A desk fan's stand is closed from behind by this half, which also stops the head's tilt and holds the charging socket. Sizes in mm: x from the middle, y from the desk, z forward from the joint.

- Front half's edge, 2 thick: inner side (0,48.8), (±50,62), (±77.5,89), (±91.3,137); outer side (±72.5,6), (±87.5,46), (±107.8,118), (±106.2,150). A lip, 1 thick, reaches back 1.5 along its inner half.
- Front bosses, 5.2 diameter with 2.1 pilots, end at (±98,120) z=1; (±82,78) and (±61,12) z=11.
- Pivots: 14.8 diameter, y=150, x=±91 to ±94; 220 N vertically.
- Feet: 8 diameter, x=±36, z=-42.
- Tilt lugs, x=±95 to ±100, stop at y=147.2 and 152.8, between z=-11 and -14.5, with 200 N each.
- Charge board: holes (±19,20), rear face z=-39.5. USB-C socket at (0,14) to z=-47; plug body 12.5×6.5. Charge light at (12,14).
- Cell: 18.4×69, along x at y=15, z=6.5.
- 200,000 a year.

The 200 N on each tilt lug sets the strongest feature. Two 2 mm ribs run from wall to wall of the arm, with a strut between them in line with the lug, so that a push on one rib also loads the other.

The half is an ABS moulding with a 2 mm wall, drawn straight to the rear. Six screw wells, 6.2 mm at their floors, reach forward to the front bosses. Each ends in a 2 mm floor and a flared socket, 1.5 mm deep, that finds its boss as the halves close. A rebate 1.7 mm deep takes the lip with 0.2 mm to spare.

Ribs at x=±31 close over the cell with 0.2 mm of play. The charge board screws to two bosses. Around the socket a 13 × 7 mm recess lets the plug's body in, with its floor at z=-46.8, so the plug seats fully. A 3 mm hole shows the charge light.

The model, in FreeCAD:

```python
"""Cradle rear. The screw wells, the tilt stops, the saddles over the cell and the charge board's bosses stand in the rear half."""

import FreeCAD as App
import Part
from FreeCAD import Vector
from math import cos, radians, sin, tan

WALL = 2
DRAFT = 0.6
PLAY = 0.2
PILOT = 2.1
CLEAR = 2.9
BOSS = 5.2
AXIS_HEIGHT = 150
OVAL_A = 90
LIP_H = 1.5
JOURNAL_D = 15
WHEEL_R = 10
WHEEL_X1 = 100
LUG_W = 5
LUG_FILLET = 1.2
STOP_HALF = 2.8
STOP_RIB = 2
CRESCENT = [(0, 48.8, 0, -18, 50, 16), (17, 50, 27, -12, 50, 15.5), (34, 54, 52, 1.5, 48.5, 14.5), (50, 62, 72, 22.5, 44.5, 12.5),
            (65, 73.5, 87.5, 46, 38.5, 10), (77.5, 89, 98.5, 70.5, 33, 8), (86.5, 106.5, 105, 95.5, 28, 6), (90.7, 122, 107.8, 118, 25, 5),
            (91.3, 137, 107.7, 136, 23, 4), (91.3, 150, 106.2, 150, 22, 3.5), (91.3, 159, 104.5, 159, 20.5, 3), (91.3, 166.5, 102.7, 166.5, 17, 2.5),
            (91.8, 171.5, 100.5, 171.5, 11.5, 2), (93, 174.3, 98.7, 174.3, 6.8, 1.5), (94.2, 175.3, 97.2, 175.3, 3, 1)]
PLINTH = [(0, 69, 47), (6, 72.5, 49.3), (12, 71.5, 47.5), (18, 69.5, 43), (25, 68.5, 35)]  # height, half width, half depth
PLINTH_FULLNESS = 3.6
BEYOND = 58  # bosses and ribs are drawn this far, then trimmed to the wall
PAD_H = 2.2
PAD_Z = 42
ARM_SCREW, DEEP_WELL, SOCKET = (98, 120), 6.2, 1.5  # the end of each well has a socket that finds its boss
WELLS = [((s * x, y), z) for s in (1, -1) for x, y, z in ((*ARM_SCREW, 1), (82, 78, 11), (61, 12, 11))]  # place, and z where the halves meet
CHARGE_Y = 20
CHARGE_Z = -39.5
CHARGE_HOLES = [(19, 0), (-19, 0)]
USB_OUT = 7.5
USB_W, USB_H, PLUG_W, PLUG_T = 9.6, 4, 13, 7  # its window, and the recess for a plug body 12.5 x 6.5
USB_Y, LED_X, LED_D, PLUG_Z = 14, 12, 3, CHARGE_Z - USB_OUT + PLAY
CELL_D, CELL_L, CELL_Y, CELL_Z = 18.4, 69, 15, 6.5  # protected 18650 cell
REAR_SADDLE = (31, 28)
SLOPE = tan(radians(DRAFT))


def refine(shape):
    """The shape with the faces and edges that continue each other merged, flat splines too."""
    unify = Part.ShapeUpgrade.UnifySameDomain(shape, True, True, True)
    unify.build()
    return unify.shape()


def peg(at, d, tip, root, slope=SLOPE):
    """A boss or core pin along z: d across at its tip, widening by the draft toward its root."""
    way = 1 if root > tip else -1
    length = abs(root - tip)
    return Part.makeCone(d / 2, d / 2 + slope * length, length, Vector(*at, tip), Vector(0, 0, way))


def pilot(at, mouth, floor):
    """The drafted hole that a tapping screw cuts its thread in."""
    return peg(at, PILOT + 0.05, mouth, floor, -SLOPE)


def pin(at, d, z0, z1):
    return Part.makeCylinder(d / 2, z1 - z0, Vector(*at, z0))


def web(x0, x1, y0, y1, tip, root, slope=SLOPE):
    """A rib along z: the given rectangle at its tip, widening by the draft toward its root."""
    grow = slope * abs(root - tip)

    def outline(g, z):
        corners = [(x0 - g, y0 - g), (x1 + g, y0 - g), (x1 + g, y1 + g), (x0 - g, y1 + g), (x0 - g, y0 - g)]
        return Part.makePolygon([Vector(x, y, z) for x, y in corners])

    return Part.makeLoft([outline(0, tip), outline(grow, root)], True, True)


def superellipse(a, b, n, angle):
    c, s = cos(radians(angle)), sin(radians(angle))
    r = (abs(c) ** n + abs(s) ** n) ** (-1 / n)
    return a * r * c, b * r * s


def bezier(poles):
    curve = Part.BezierCurve()
    curve.setPoles(poles)
    return curve.toShape()


def crescent_section(row, wall):
    """Half a section of the cradle: from the inner edge over the shoulder to the ridge, and down the flank to the outer edge."""
    x0, y0, x1, y1, depth, ridge = row
    tip = max(0, (min(y0, y1) - AXIS_HEIGHT) / (CRESCENT[-1][1] - AXIS_HEIGHT))  # 0 below the pivot, 1 at the arm's end
    t, across = wall * (1 - 0.4 * tip ** 2), Vector(x1 - x0, y1 - y0, 0)
    width, start = across.Length, -wall / 2
    across.normalize()

    def at(u, z):
        return Vector(x0, y0 - tip * (wall + 0.02 * z), z) + across * u

    crest, top = width - ridge - 0.3 * t, depth - t
    face = [at(t, start), at(t + 0.016 * depth, 0.62 * top), at(t + 0.025 * depth, 0.96 * top), at(0.26 * crest + 0.74 * t, top), at(crest, top)]
    flank = [face[-1], at((crest + width - t) / 2, top - 0.3 * ridge), at(width - t - 0.04 * depth, 0.6 * top), at(width - t, start)]
    return Part.Wire([bezier(face), bezier(flank), Part.makeLine(flank[-1], face[0])])


def crescent(wall):
    rows = CRESCENT[:-1] if wall > 1 else CRESCENT
    left = [(-x0, y0, -x1, *rest) for x0, y0, x1, *rest in rows[:0:-1]]
    return Part.makeLoft([crescent_section(row, wall) for row in left + rows], True, False, False, 8)


def plinth(wall):
    sections = []
    for y, a, b in PLINTH:
        rise = wall * max(0, y - PLINTH[1][0]) / 25
        arc = [superellipse(a - wall, b - wall / 2, PLINTH_FULLNESS, angle) for angle in range(0, 181, 10)]
        points = [Vector(x * (1 - 0.02 * z / b), y - rise, z - wall / 2) for x, z in arc]
        spline = Part.BSplineCurve()
        spline.interpolate(Points=points, InitialTangent=Vector(-0.03, 0, 1), FinalTangent=Vector(-0.03, 0, -1))
        sections.append(Part.Wire([spline.toShape(), Part.makeLine(points[-1], points[0])]))
    return Part.makeLoft(sections, True, False, False, 8)


def underside(z):
    return PAD_H + 0.04 + (abs(z) - PAD_Z) * SLOPE


def cradle(wall):
    """The front half of the cradle as a solid, or what lies that far inside it."""
    above = Part.makeBox(400, 400, 250, Vector(-200, -200, 0))
    above.Placement = App.Placement(Vector(0, underside(0) + wall, 0), App.Rotation(Vector(0, 0, 1), Vector(0, 1, -SLOPE)))
    return refine(refine(crescent(wall).fuse(plinth(wall))).common(above))


def half_shell():
    """The wall that both halves of the cradle share."""
    return refine(cradle(0).cut(cradle(WALL)))


def parting_outline(wall):
    lowest = min(cradle(wall).Faces, key=lambda face: face.CenterOfMass.z)
    return lowest.translated(Vector(0, 0, wall / 2))


def pivot_seats():
    return [Part.makeCylinder(JOURNAL_D / 2 + 0.05, WHEEL_X1 - OVAL_A, Vector(s * OVAL_A, AXIS_HEIGHT, 0), Vector(s, 0, 0)) for s in (1, -1)]


def cell_room(play):
    return Part.makeCylinder(CELL_D / 2 + play, CELL_L, Vector(-CELL_L / 2, CELL_Y, CELL_Z), Vector(1, 0, 0))


def rounded_opening(w, h, r, top):
    """A cutter 10 deep, centred on the USB socket, with its upright edges rounded."""
    box = Part.makeBox(w, h, 10, Vector(-w / 2, USB_Y - h / 2, top - 10))
    upright = [e for e in box.Edges if abs(e.Vertexes[0].Z - e.Vertexes[1].Z) > 1]
    return box.makeFillet(r, upright)


far, (saddle, saddle_top) = -BEYOND, REAR_SADDLE
bosses = [(x, CHARGE_Y + y) for x, y in CHARGE_HOLES]

inside = web(-PLUG_W / 2 - 1.5, PLUG_W / 2 + 1.5, USB_Y - PLUG_T / 2 - 1.5, USB_Y + PLUG_T / 2 + 1.5, PLUG_Z + 1.5, far)  # floor of the plug's recess
for at, z in WELLS:
    inside = inside.fuse(peg(at, DEEP_WELL + 2.6, z + SOCKET, far))
for at in bosses:
    inside = inside.fuse(peg(at, BOSS, CHARGE_Z, far))
for s in (1, -1):
    inside = inside.fuse(web(s * saddle - 0.5, s * saddle + 0.5, 0, saddle_top, CELL_Z, far))
    inside = inside.fuse(
        web(*sorted((s * OVAL_A, s * (ARM_SCREW[0] - 3.5))), ARM_SCREW[1] - 2.5, ARM_SCREW[1] + 2.5, -LIP_H - 1, far)
    )  # ties the well to the wall
    # Tilt stop: two ribs from wall to wall, and a strut between them under the lugs
    strut, top, face = s * (WHEEL_X1 - LUG_W / 2), -WHEEL_R - LUG_FILLET, STOP_HALF - 0.04
    for y in (1, -1):
        inside = inside.fuse(
            web(*sorted((s * OVAL_A, s * 112)), *sorted((AXIS_HEIGHT + y * face, AXIS_HEIGHT + y * (face - STOP_RIB))), top, -25)
        )
    inside = inside.fuse(web(strut - STOP_RIB / 2, strut + STOP_RIB / 2, AXIS_HEIGHT - face + 1, AXIS_HEIGHT + face - 1, top, -25))
inside = refine(inside)
inside = inside.cut(cell_room(PLAY)).cut(web(-CELL_L / 2, CELL_L / 2, -1, CELL_Y, -LIP_H - 1, CELL_Z + 1))

reach = cradle(1).mirror(Vector(0, 0, 0), Vector(0, 0, 1))
for at, z in WELLS:
    reach = reach.fuse(pin(at, DEEP_WELL + 3.5, 0, z + SOCKET))
reach = reach.fuse(web(-CELL_L / 2, CELL_L / 2, CELL_Y, saddle_top + 1, 0, CELL_Z))
inside = refine(inside.common(refine(reach)))

rear = half_shell().mirror(Vector(0, 0, 0), Vector(0, 0, 1))
rear = rear.cut(parting_outline(0.9).extrude(Vector(0, 0, -LIP_H - PLAY)))  # rebate for the lip
for seat in pivot_seats():
    rear = rear.cut(seat)
rear = refine(refine(rear).fuse(inside))
for at, z in WELLS:
    rear = rear.cut(peg(at, DEEP_WELL, z - WALL, far)).cut(pin(at, CLEAR, z - WALL, z))
    rear = rear.cut(peg(at, BOSS + PLAY, z, z + SOCKET, 0.4))
for at in bosses:
    rear = rear.cut(pilot(at, CHARGE_Z, CHARGE_Z - 7.8))

plug = rounded_opening(PLUG_W, PLUG_T, 2.5, PLUG_Z)
window = rounded_opening(USB_W, USB_H, 1, PLUG_Z + 5)
led = pin((LED_X, USB_Y), LED_D, PLUG_Z - 5, PLUG_Z + 5)
rear = rear.cut(plug).cut(window).cut(led)

result = refine(rear)
Part.show(result)
```
